- Holds the upper end of a small shock absorber on a robot's side plate.
- Datum: the shock pin's axis and the side plate's outer face.
- Pin: a shoulder screw with a 5 mm shoulder 8 mm long, and an M4 thread 5 mm long. The plate has a 4.5 mm clearance hole behind it.
- The middle of the shock's eye, which fills the shoulder, must lie 9 mm from the plate.
- The plate has two M3 threads, 10 mm ahead of the pin, one 5 mm above it and one 5 mm below.
- Load: up to 255 N from the shock, forward and slightly up.
- It should be replaceable if its thread wears.
- Mud and rain. 40 a year, for both sides of the robot.

The eye's middle must stand 9 mm off the plate and half the shoulder takes 4 mm. So the anchor is 5 mm thick, which is also the length of the pin's thread. A flat piece does it: laser-cut from 6061 sheet, then drilled and tapped.

The outline is a rounded triangle. An 8 mm radius round the M4 thread leaves 6 mm of metal beside it, and 4 mm radii surround the two M3 clearance holes. It is symmetrical about the line through the pin, so the same piece fits both sides.

The two screws share 255 N, about 130 N each, which their clamping should hold by friction. The eye stands 9 mm off the plate, so the anchor also tips over its front edge, 4 mm ahead of the screws. That pulls about 280 N in each. The upward part of the load acts 10 mm from them and adds less than 80 N each.

If the M4 thread wears, this small piece is changed and the side plate stays.

The part in FreeCAD (millimetres):

```python
"""Shock anchor."""

import math
import FreeCAD as App
import Part
from FreeCAD import Vector

CLEAR = {3: 3.4, 4: 4.5, 5: 5.5, 6: 6.6, 8: 9.0, 10: 11.0}
ANCHOR_T = 5
ANCHOR_SCREWS = [(-10, -5), (-10, 5)]


def polar(r, angle, at=(0, 0)):
    return Vector(at[0] + r * math.cos(math.radians(angle)), at[1] + r * math.sin(math.radians(angle)), 0)


def heading(a, b):
    return math.degrees(math.atan2(b[1] - a[1], b[0] - a[0]))


def wrap(circles):
    """A band laid anticlockwise round (centre, radius) circles, on the far side of those with a negative radius: the heading of each straight run."""
    return [heading(a, b) - math.degrees(math.asin((rb - ra) / math.dist(a, b))) for (a, ra), (b, rb) in zip(circles, circles[1:] + circles[:1])]


def band(circles):
    """The outline of a band round (centre, radius) circles: straight runs and arcs."""
    runs = wrap(circles)
    edges = []
    for k, (centre, r) in enumerate(circles):
        turn = (runs[k] - runs[k - 1]) % 360 if r > 0 else -((runs[k - 1] - runs[k]) % 360)
        after, r_after = circles[(k + 1) % len(circles)]
        edges.append(Part.Arc(*[polar(r, runs[k - 1] - 90 + turn * f, centre) for f in (0, 0.5, 1)]).toShape())
        edges.append(Part.LineSegment(polar(r, runs[k] - 90, centre), polar(r_after, runs[k] - 90, after)).toShape())
    return Part.Face(Part.Wire(edges))


anchor = band([(ANCHOR_SCREWS[0], 4), ((0, 0), 8), (ANCHOR_SCREWS[1], 4)]).extrude(Vector(0, 0, ANCHOR_T))
anchor = anchor.cut(Part.makeCylinder(2, ANCHOR_T + 2, Vector(0, 0, -1)))
for x, y in ANCHOR_SCREWS:
    anchor = anchor.cut(Part.makeCylinder(CLEAR[3] / 2, ANCHOR_T + 2, Vector(x, y, -1)))

result = anchor
Part.show(result)
```
